The hip gear of our organ-playing robot turns the thigh through this part: 2 a year, one for each leg. Measure from the hip axis and from the face of the gear's output flange.

The flange is 70 across, with a 20 mm spigot 3 high and four M5 threads on a 56 circle. The thigh's end cap presents a flat face 75 below the axis. Its holes lie in one line, 4 mm out from the flange's face: three for M4 x 16 screws at -20, 0 and 20 across the leg, and two reamed for 3 mm dowels at ±10. The cap is 8 thick there.

Peak torque is 70 N m, in both directions, and this side of the hip carries all of it. The bearing on the other side of the hip only guides.

All the torque has to pass from a flange into a face at right angles to it, so the part is a flat cheek with threads in its lower edge. It is 8 mm thick, which puts the cap's line of holes in the middle and leaves 2 mm beside each M4 thread. I mill it from a 6061 block, so the foot is faced, drilled and reamed square to the flange's seat.

The head is a disc of 88 round the 70 flange. The foot is 66 wide, and 20 mm radii blend the two. Under 70 N m the foot tries to rock about its edge, 33 from the middle. The farthest screw then takes 70,000 x 53 / (53² + 33² + 13²) = 0.9 kN, well within an M4's preload. The threads are 10 deep, and the dowels are pressed 8 deep.

The part in OpenSCAD (millimetres):

```openscad
// Thigh drive cheek.

$fn = 192;
eps = 0.01;

M4_PITCH = 0.7;
M5_CLEAR = 5.5;

// The hip unit's output flange
HIP_PCD = 56;
HIP_PILOT = 20;

PLATE_T = 8;
CAP_DOWELS_Y = [-10, 10];
THIGH_TOP = 75;
CAP_SCREWS_Y = [-20, 0, 20];
CENTRE = [[0, 0]];

function polar(r, angle) = [r * cos(angle), r * sin(angle)];

function circle_of(d, count, start = 45) =
    [for (k = [0 : count - 1]) polar(d / 2, start + 360 * k / count)];

// Holes down from z = 0
module holes(points, d, depth) {
    for (p = points)
        translate([p[0], p[1], -depth])
            cylinder(d = d, h = depth + eps);
}

// Blind threads, with the core drilled three pitches further.
module tapped(points, m, pitch, depth) {
    holes(points, m, depth);
    holes(points, m - pitch, depth + 3 * pitch);
}

// Where a plate is screwed to a unit's output flange.
module output_holes(depth) {
    holes(CENTRE, HIP_PILOT, depth);
    holes(circle_of(HIP_PCD, 4), M5_CLEAR, depth);
}

module outline() {
    // Fillets where the straight sides meet the round head
    offset(r = -20) offset(delta = 20) {
        circle(r = 44);
        translate([-33, -THIGH_TOP]) square([66, THIGH_TOP]);
    }
}

module thigh_cheek() {
    difference() {
        linear_extrude(PLATE_T) outline();

        // Cap screws and dowels, in the end face
        translate([0, -THIGH_TOP, PLATE_T / 2]) rotate([90, 0, 0]) {
            tapped([for (y = CAP_SCREWS_Y) [y, 0]], 4, M4_PITCH, 10);
            holes([for (y = CAP_DOWELS_Y) [y, 0]], 3, 8);
        }

        translate([0, 0, PLATE_T]) output_holes(PLATE_T + eps);
    }
}

thigh_cheek();
```
